A low bath trap holds standing water in a flat chamber. This part closes the chamber from below; 50,000 are needed a year. Heights are from the level middle of the seam.

- The upper half is polypropylene. Its seam is level between corners 64 mm apart, midway between inlet and outlet axes 112.5 mm apart, then climbs at 28°. The corners are rounded by 40 mm.
- The upper half's outline has end radii of 28 mm (inlet) and 29.5 mm, and sides of 320 mm radius, all at -8.2 mm; from there up it draws in by 1°. A lip 1.6 mm thick hangs 3 mm below the seam.
- Its joining rib lies 2.7 to 4.3 mm in from the outline and stands 0.5 mm proud. That 0.5 mm melts, and as much is to melt on this part.
- Its roof is 12.3 mm above the seam. The passage needs 700 mm².
- The building's floor is at -15 mm.
- Water reaches 95 °C and 0.1 bar.

The joint is a melted one to polypropylene, so this is polypropylene too, injection moulded as a shallow tub. Its floor lies inside about 4.7 mm below the seam after welding. With the roof that gives 17 mm of height and roughly 800 mm².

Walls are 2.5 mm. At 0.1 bar a floor 46 mm wide sees 0.01 x 46² / (2 x 2.5²) = 1.7 MPa. The sides flare by 8°, so the tub leaves a straight mould, and the floor's edge is rounded by 7 mm outside.

A flange follows the seam, 0.2 mm inside the upper half's lip, which locates it. Its 1.6 mm rib stands 0.5 mm above a stop land, so exactly that much melts. Grooves 1.2 mm below the land, on both sides of the rib, take the flash. The lip closes the outer groove and the land closes the inner one. After welding, the flange ends flush with the lip.

CAD program (FreeCAD, mm):

```python
"""Lower shell. z = 0 is the underside of the tub's floor, 8.2 below the level middle of the seam; the inlet's axis is at x = 0."""

import FreeCAD as App
import Part
from FreeCAD import Vector
from math import radians, sqrt, tan

WALL, DRAFT, PLAY = 2.5, 1, 0.2  # of the mouldings
SPAN = 112.5  # inlet axis to outlet axis
COLLAR_Z = 47
RIM_INLET_R, RIM_OUTLET_R, RIM_SIDE_R = 28, 29.5, 320
RIM_LIP = 1.6
RIM_DROP = 3
WELD_OUT, WELD_IN, MELT = 2.7, 4.3, 0.5  # the sides of each shell's weld rib, in from the rim, and what the hot plate melts off it
TRAP_IN, TRAP_H = 5.3, 1.2  # a flash trap on each side of the ribs: the lip shuts the outer one, a stop land the inner
STOP, TUB_FLANGE = -2 * MELT, -2 * MELT - RIM_DROP  # drawn with the ribs touching; the weld then lifts the tub to its stop
SEAM_Z, SEAM_FLAT, SEAM_RISE, SEAM_BEND = 8.2, 64, 28, 40  # level in the middle, climbing toward inlet and outlet
TUB_INLET_R, TUB_OUTLET_R, TUB_SIDE_R, TUB_FLARE, TUB_ROUND = 19, 20, 280, 8, 7
FAR = 200


def slope(angle):
    return tan(radians(angle))


def outline(inlet_r, outlet_r, side_r, inset, z):
    """Two end arcs and two long arcs tangent to them, at height z."""
    a, b = side_r - inlet_r, side_r - outlet_r
    x = (a * a - b * b + SPAN * SPAN) / (2 * SPAN)
    centre = Vector(x, -sqrt(a * a - x * x), 0)
    left, right = (centre + (Vector(end, 0, 0) - centre).normalize() * (side_r - inset) for end in (0, SPAN))
    side_y = centre.y + side_r - inset
    points = [
        Vector(left.x, -left.y, z),
        Vector(x, -side_y, z),
        Vector(right.x, -right.y, z),
        Vector(SPAN + outlet_r - inset, 0, z),
        Vector(right.x, right.y, z),
        Vector(x, side_y, z),
        Vector(left.x, left.y, z),
        Vector(inset - inlet_r, 0, z),
        Vector(left.x, -left.y, z),
    ]
    return Part.Wire([Part.Arc(*points[i : i + 3]).toShape() for i in (0, 2, 4, 6)])


def oval(inlet_r, outlet_r, side_r, inset, draft, bottom):
    """A drafted prism from bottom to COLLAR_Z; the inset is that at z = 0."""
    wires = [outline(inlet_r, outlet_r, side_r, inset + z * slope(draft), z) for z in (bottom, COLLAR_Z)]
    return Part.makeLoft(wires, True, True)


def rim(inset=0):
    return oval(RIM_INLET_R, RIM_OUTLET_R, RIM_SIDE_R, inset, DRAFT, 0)


def under_seam(lift=0):
    """All that lies below the seam of the shells, raised by lift."""
    z, left, right = SEAM_Z + lift, (SPAN - SEAM_FLAT) / 2, (SPAN + SEAM_FLAT) / 2
    high = z + FAR * slope(SEAM_RISE)
    profile = [(left - FAR, -FAR), (right + FAR, -FAR), (right + FAR, high), (right, z), (left, z), (left - FAR, high)]
    wire = Part.makePolygon([Vector(px, -FAR, pz) for px, pz in profile + profile[:1]])
    solid = Part.Face(wire).extrude(Vector(0, 2 * FAR, 0))
    bends = [e for e in solid.Edges if abs(e.CenterOfMass.y) < 0.01 and abs(e.CenterOfMass.z - z) < 0.01]
    return solid.makeFillet(SEAM_BEND, bends)


def seam_band(outer, inner, low, high):
    """A band along the seam, between two distances in from the rim and two heights over the seam."""
    return rim(outer).cut(rim(inner)).common(under_seam(high)).cut(under_seam(low))


def tub(inset):
    solid = oval(TUB_INLET_R, TUB_OUTLET_R, TUB_SIDE_R, inset, -TUB_FLARE, inset)
    floor_edges = [e for e in solid.Edges if e.CenterOfMass.z < inset + 0.01]
    return solid.makeFillet(TUB_ROUND - inset, floor_edges)


result = (
    rim(RIM_LIP + PLAY)
    .cut(under_seam(TUB_FLANGE))  # weld flange
    .fuse(tub(0))
    .common(under_seam(STOP))
    .cut(tub(WALL))
    .cut(seam_band(0, TRAP_IN, STOP - TRAP_H, 0))
    .fuse(seam_band(WELD_OUT, WELD_IN, STOP - TRAP_H, -MELT))  # weld rib
    .removeSplitter()
)
Part.show(result)
```
